Closes the open side of a motor wheel and turns with it round a fixed 14 mm shaft. Heights are from the tyre's middle; outward is minus.

- Shell: joint face at -19, bore 101 H7 to -13.5, a magnet ring from -12, six M3 holes on a 107 mm circle for M3 × 10 screws. Flange 117 across; the tyre surrounds it at that diameter.
- Bearing 32 × 9 at -18.5 to -9.5, held both ways: 1,510 N radial, 500 N axial. Its inner ring, 20.4 across, is pressed onto the shaft, 15 mm thick there, from outside, through this part, and the shaft's circlip, DIN 471 15 × 1, follows the same way.
- Lip seal 25 × 5 on the shaft, renewable from outside.
- Coil ends reach -15.5 between radii 29 and 43. The fixed core leaves a pocket between radii 15 and 23, up to -3.
- The chassis clamp starts at -36.5.

It must keep out water at IP67, and come off again against strong magnets. 10,000 a year.

Bearing boss, ribs and disc make one drafted shape, so it is die-cast in A380 and turned at the fits. The wall is 3 mm, and six ribs carry the bearing's load out from the boss.

The spigot is 100.96 mm across, which centres the bearing on the shell. It ends at -13, 1 mm short of the magnet ring. Its groove takes a 98 × 1.5 O-ring and squeezes it to 1.15 mm. The screws lie outside that ring, so they need no seals.

Screw heads sit in 7 mm recesses over 3.3 mm of metal, more than the screw's diameter, which helps them stay tight.

The bearing stops on a shoulder at -18.5, with a circlip groove behind it. The hole there is 23.4 mm, so a sleeve can reach the inner ring, and the shaft's circlip, 22.6 mm across when opened over the shaft, can pass. The seal's 25 mm seat opens outward.

Two M4 holes over the shell's flange jack the cover off against the magnets.

The model, in FreeCAD:

```python
"""Cover."""

import FreeCAD as App
import Part
from FreeCAD import Vector
from math import atan2, cos, degrees, hypot, radians, sin, tan

JOINT_Z = -19
WALL = 3
MOUTH_R = 50.5
BOSS_R = 19
LEAD_IN, RIB_ROOT = 0.5, 0.6
COVER_R, COVER_Z, BEVEL_R, BEVEL_Z = 58, -26.5, 50, -24.3
SCREWS = 6
SCREW_CIRCLE_R = 53.5
RECESS_D, RECESS_Z, SCREW_HOLE_D = 7, -22.3, 3.4
SPIGOT_Z, SPIGOT_BORE_R, SPIGOT_PLAY = JOINT_Z + 6, 47, 0.02
ORING_Z = JOINT_Z + 3
GLAND_DEPTH = 1.15
GLAND_W = 2.1
COVER_RIB_T, COVER_RIB_Z, COVER_BOSS_Z = 2, -19.5, -6
AXLE_HOLE_R = 11.7                            # passes the shaft's opened circlip, and a sleeve that presses on the inner ring
JACK_D, JACK_AT, JACK_ANGLE, JACK_SPOT_D, JACK_SPOT_Z = 4, 54.3, 135, 5, -24.5  # two M4 holes over the flange jack cover and stator out
BEARING_R = 16
BEARING_W = 9
INBOARD_Z = -18.5
LOCATED_Z = INBOARD_Z + BEARING_W
POCKET_R = BEARING_R - 0.01                   # 32 N7, with retaining compound: the outer rings turn under the load, in warm aluminium
BORE_GROOVE_R = 16.85
BORE_GROOVE_W = 1.3
SEAL_R, SEAL_W, SEAL_Z = 12.5, 5, COVER_Z + 0.3
SEAL_FLOOR_Z = SEAL_Z + SEAL_W


def polar(r, angle):
    return r * cos(radians(angle)), r * sin(radians(angle))


def outline(points):
    """A closed outline through (u, v) or (u, v, corner radius); on the XZ plane u is the radius."""
    corners = [Vector(p[0], 0, p[1]) for p in points]
    arcs, ends = [], []
    for i, corner in enumerate(corners):
        if len(points[i]) < 3:
            arcs.append(None)
            ends.append((corner, corner))
            continue
        radius = points[i][2]
        back = (corners[i - 1] - corner).normalize()
        ahead = (corners[(i + 1) % len(corners)] - corner).normalize()
        half = back.getAngle(ahead) / 2
        start = corner + back * (radius / tan(half))
        end = corner + ahead * (radius / tan(half))
        middle = corner + (back + ahead).normalize() * (radius / sin(half) - radius)
        arcs.append(Part.Arc(start, middle, end).toShape())
        ends.append((start, end))
    edges = []
    for i, arc in enumerate(arcs):
        if arc:
            edges.append(arc)
        edges.append(Part.LineSegment(ends[i][1], ends[(i + 1) % len(ends)][0]).toShape())
    return Part.Face(Part.Wire(edges))


SPIGOT_R, GLAND_R = MOUTH_R - SPIGOT_PLAY, MOUTH_R - GLAND_DEPTH
COVER_FACE = [(BEVEL_R, COVER_Z, 6), (COVER_R, BEVEL_Z, 0.5), (COVER_R, JOINT_Z)]
COVER_SPIGOT = [(SPIGOT_R, SPIGOT_Z - 2 * LEAD_IN), (SPIGOT_R - LEAD_IN, SPIGOT_Z)]
COVER_BACK = [(SPIGOT_BORE_R + 0.3, SPIGOT_Z), (SPIGOT_BORE_R - 0.2, COVER_Z + WALL, 1.5), (BOSS_R + 0.6, COVER_Z + WALL, 1.5), (BOSS_R, COVER_BOSS_Z, 0.8)]
COVER_POCKET = [(POCKET_R + LEAD_IN, COVER_BOSS_Z), (POCKET_R, COVER_BOSS_Z - LEAD_IN), (POCKET_R, INBOARD_Z), (AXLE_HOLE_R, INBOARD_Z), (AXLE_HOLE_R, SEAL_FLOOR_Z)]
SEAL_SEAT = [(SEAL_R, SEAL_FLOOR_Z), (SEAL_R, COVER_Z + 0.6), (SEAL_R + 0.3, COVER_Z)]
JACKS = [polar(JACK_AT, JACK_ANGLE + turn) for turn in (0, 180)]


def rib_section(grow, z):
    """The rib's rectangle along +x at height z, grown on all sides."""
    x0, x1 = BOSS_R - 1 - grow, SPIGOT_BORE_R + 1 + grow
    y = COVER_RIB_T / 2 + grow
    return Part.makePolygon([Vector(x0, -y, z), Vector(x1, -y, z), Vector(x1, y, z), Vector(x0, y, z), Vector(x0, -y, z)])


def at_rib_root(edge):
    """Whether the edge is one where a rib meets the floor, the boss or the spigot."""
    x, y, z = edge.CenterOfMass
    r = hypot(x, y)
    pitch = 360 / SCREWS
    aside = r * sin(radians(degrees(atan2(y, x)) % pitch - pitch / 2))
    if not (BOSS_R < r < SPIGOT_BORE_R + 0.3 and abs(aside) < COVER_RIB_T):
        return False
    if not COVER_Z + WALL - 0.01 < z < COVER_RIB_Z + 0.01:
        return False
    # The long edges along the rib's top stay sharp
    return z < COVER_RIB_Z - 0.01 or edge.Length < 2 * COVER_RIB_T


def cover_body(section):
    """The disc with its ribs, from its section as turned."""
    body = outline(section).revolve(Vector(0, 0, 0), Vector(0, 0, 1), 360)
    depth = COVER_RIB_Z - (COVER_Z + WALL - 0.5)
    rib = Part.makeLoft([rib_section(0, COVER_RIB_Z), rib_section(depth * tan(radians(5)), COVER_RIB_Z - depth)], True, True)
    ribs = [rib.rotated(Vector(0, 0, 0), Vector(0, 0, 1), (i + 0.5) * 360 / SCREWS) for i in range(SCREWS)]
    body = body.fuse(ribs)
    return body.makeFillet(RIB_ROOT, [e for e in body.Edges if at_rib_root(e)])


def counterbore_hole(at, hole_d, recess_d, recess_z):
    """A hole through the flange, with its recess in the outer face."""
    base = Vector(*at, COVER_Z)
    hole = Part.makeCylinder(hole_d / 2, JOINT_Z - COVER_Z, base)
    return hole.fuse(Part.makeCylinder(recess_d / 2, recess_z - COVER_Z, base))


def make_cover():
    cover = cover_body([*COVER_FACE, (SPIGOT_R, JOINT_Z), *COVER_SPIGOT, *COVER_BACK, *COVER_POCKET, *SEAL_SEAT])
    # O-ring groove
    base = Vector(0, 0, ORING_Z - GLAND_W / 2)
    cover = cover.cut(Part.makeCylinder(COVER_R, GLAND_W, base).cut(Part.makeCylinder(GLAND_R, GLAND_W, base)))
    # Groove for the outer ring's circlip
    cover = cover.cut(Part.makeCylinder(BORE_GROOVE_R, BORE_GROOVE_W, Vector(0, 0, LOCATED_Z)))
    for i in range(SCREWS):
        cover = cover.cut(counterbore_hole(polar(SCREW_CIRCLE_R, i * 360 / SCREWS), SCREW_HOLE_D, RECESS_D, RECESS_Z))
    for at in JACKS:
        cover = cover.cut(counterbore_hole(at, JACK_D, JACK_SPOT_D, JACK_SPOT_Z))
    return cover


result = make_cover()
Part.show(result)
```
